Cord fittings are sewn to the cloth skin of an inflated arm on both sides of each bending joint. This part backs the skin there, so that their pull doesn't tear it. All distances run along the tube from the joint's axis.

- The fittings lie between 86.5 and 235 mm. Two pull toward the joint with up to 2,030 N each, on opposite sides; others with up to 2,100 N.
- Within 75 mm the skin folds and must stay single.
- The skin is woven, with its yarns along and around the tube. Its bore is 148.1 mm up to 172 mm, and 149 mm beyond.
- An air bag of 146.7 mm outer diameter presses from inside at 200 kPa.
- Stitches go through skin and part together; no glue holds on the skin.
- 200 a year.

The pulls run along the tube and enter the skin at a few stitched patches. The skin's own yarns would take each pull in a narrow strip. A second ply with its yarns at 45 degrees leads it off to both sides, so more of the tube's width shares it.

The part is a band of the same kind of cloth, woven UHMWPE, laid at 45 degrees to its yarns, cut and closed into a ring. A full ring also backs every fitting round the tube, so no patches have to be placed one by one.

Between bag and skin there is 0.7 mm. The cloth is 0.5 mm thick, and the band's outer diameter is 147.8 mm. A lap would be 1 mm thick, too much for that space, so the band's two edges butt, with 1 mm between them, and each is sewn to the skin, which bears the air's pull round the tube. They lie in a gap between the fittings, 30 mm or more from any of them. The band starts at 85 mm, just before the first fitting and clear of the folds, and is 165 mm long. That takes it to 250 mm, 15 mm past the last stitches.

The part in build123d (millimetres):

```python
"""Cuff. Its end at z = 0 lies 85 mm from the joint's axis."""

from build123d import *

TUBE_R = 75
CLOTH = 0.5
PLY_GAP = 0.05
JOINT_R = TUBE_R - CLOTH - PLY_GAP  # the plies of a ring seam, from the outside in
CUFF_R = JOINT_R - CLOTH - PLY_GAP
CUFF_AT, CUFF_END = 85, 250  # doubled cloth, cut on the bias, under every tab, guide, stop and loop
CUFF = CUFF_R, CLOTH, CUFF_END - CUFF_AT
BUTT, BUTT_AT = 1, -45  # open width between the band's two edges, and degrees from x, which points at a row of fittings; the next row is a quarter turn on


def tube(radius, thickness, length):
    with BuildPart() as part:
        with BuildSketch():
            Circle(radius)
            Circle(radius - thickness, mode=Mode.SUBTRACT)
        extrude(amount=length)
    return part.part


def make_cuff():
    """A flat band closed without a lap: its edges butt, and each is sewn to the skin."""
    with BuildPart() as part:
        add(tube(*CUFF))
        with Locations(Rot(0, 0, BUTT_AT)):
            Box(TUBE_R, BUTT, CUFF[2], align=(Align.MIN, Align.CENTER, Align.MIN), mode=Mode.SUBTRACT)
    return part.part


result = make_cuff()
```
